The deck closes the chassis of an indoor robot, holds its electronics and carries the body on four legs. 1,500 a year. Datum: centre, y to the rear, mm.
- M6 at columns (±216.5, ±126), (±50, ±248), guide rods (±152, ±40) and legs (±212, −100), (±190, 100). A leg presses with up to 190 N.
- M4 from below at (±50, −188).
- The shell's M4 screws, driven from above with no access below: (±165, 20), (±110, 180).
- M3 from above: computer 90 × 140 about (−72, −20), board 100 × 80 about (78, −40), fan 50 × 50 about (−72, −140), lidar (±46, 170), socket (−24, −155), (54, −155).
- 28 mm grommets for 3 mm plate: (78, −125), (78, 60), (−20, 95).
- The shell is lowered with its stop button fitted: 59 wide on x 0, reaching in to y −186. Its power button, fitted below that one, stays within the same width and reach.
- Room: ±226 × ±260, corner radius 101.8.

The grommets ask for 3 mm, and that suits the rest: a tapped M3 hole gets six turns, so computer, board, fan and lidar screw straight in. I laser cut the deck from S235 and zinc plate it.

The legs don't need a thicker plate. Each stands within 38 mm of a column, so its 190 N bends only a short arm.

The shell's four screws can't have loose nuts, as by then a socket reaches under the deck only at the legs, through 20 mm holes in the bottom plate. Their holes are 5.4 mm, for self-clinching M4 nuts pressed in from below.

The stop button has to pass the deck on its way down. A notch 66 mm wide runs in to y −175, which leaves 3.5 mm on each side and 11 mm behind the contacts. A 57 mm hole under the fan lets its air through. Six further large openings lie under the computer, under the board and near the four corners.

The model, in OpenSCAD:

```openscad
// Deck.

$fn = 192;

SIDES = [-1, 1];
CLEAR_4 = 4.5;  // clearance holes
CLEAR_6 = 6.6;
CLINCH_D = 5.4;
TAP_D = 3;
BASE_WELLS = [for (x = SIDES) [x * 165, 20], for (x = SIDES) [x * 110, 180]];
LIDAR_Y = 170;
SILL_RESTS = [for (x = SIDES) [x * 50, -188]];
WAIST = [for (x = SIDES) [x * 212, -100], for (x = SIDES) [x * 190, 100]];  // the body stands on four legs, whose studs take nuts under the deck
PLUG_AT = [15, -155];
PLUG_PITCH = 78;
PLUG_SCREWS = [for (side = SIDES) PLUG_AT + [side * PLUG_PITCH / 2, 0]];
DECK_T = 3;
COLUMNS = [for (y = SIDES, x = SIDES) [x * 216.5, y * 126], for (y = SIDES, x = SIDES) [x * 50, y * 248]];
ROD_X = 152;
ROD_Y = 40;
RODS = [for (x = SIDES, y = SIDES) [x * ROD_X, y * ROD_Y]];
CONTROL_AT = [78, -40];
CONTROL_HOLES = [100, 80];
COMPUTER_AT = [-72, -20];
COMPUTER_HOLES = [90, 140];
FAN_AT = [-72, -140];
FAN_HOLES = [50, 50];
SEAT_SPAN = 60;
SEAT_SCREWS = [for (x = SIDES) [x * (SEAT_SPAN / 2 + 16), LIDAR_Y]];
GROMMETS = [[78, -125], [78, 60], [-20, 95]];
GROMMET_HOLE = 28;

function grid(centre, pitches) =
    [for (x = SIDES, y = SIDES) centre + [x * pitches[0] / 2, y * pitches[1] / 2]];

// A rectangle between two corners, rounded by radius.
module frame(x0, y0, x1, y1, radius) {
    offset(r = radius)
        translate([x0 + radius, y0 + radius])
            square([x1 - x0 - 2 * radius, y1 - y0 - 2 * radius]);
}

module holes(places, d) {
    for (place = places)
        translate(place) circle(d = d);
}

module deck_flat() {
    difference() {
        frame(-225.5, -256, 225.5, 256, 100, $fn = 360);
        frame(-33, -280, 33, -175, 6);  // the base shell goes on and off with both its buttons

        holes(concat(COLUMNS, RODS, WAIST), CLEAR_6);
        holes(SILL_RESTS, CLEAR_4);
        holes(BASE_WELLS, CLINCH_D);
        holes(GROMMETS, GROMMET_HOLE);
        holes([FAN_AT], 57);
        holes([COMPUTER_AT], 100);
        holes([CONTROL_AT], 64);
        holes([for (x = SIDES) [x * 160, -175]], 70);
        holes([for (x = SIDES) [x * 168, 150]], 56);
    }
}

module deck_taps() {
    holes(concat(SEAT_SCREWS, PLUG_SCREWS), TAP_D);
    holes(grid(COMPUTER_AT, COMPUTER_HOLES), TAP_D);
    holes(grid(FAN_AT, FAN_HOLES), TAP_D);
    holes(grid(CONTROL_AT, CONTROL_HOLES), TAP_D);
}

linear_extrude(height = DECK_T)
    difference() {
        deck_flat();
        deck_taps();
    }
```
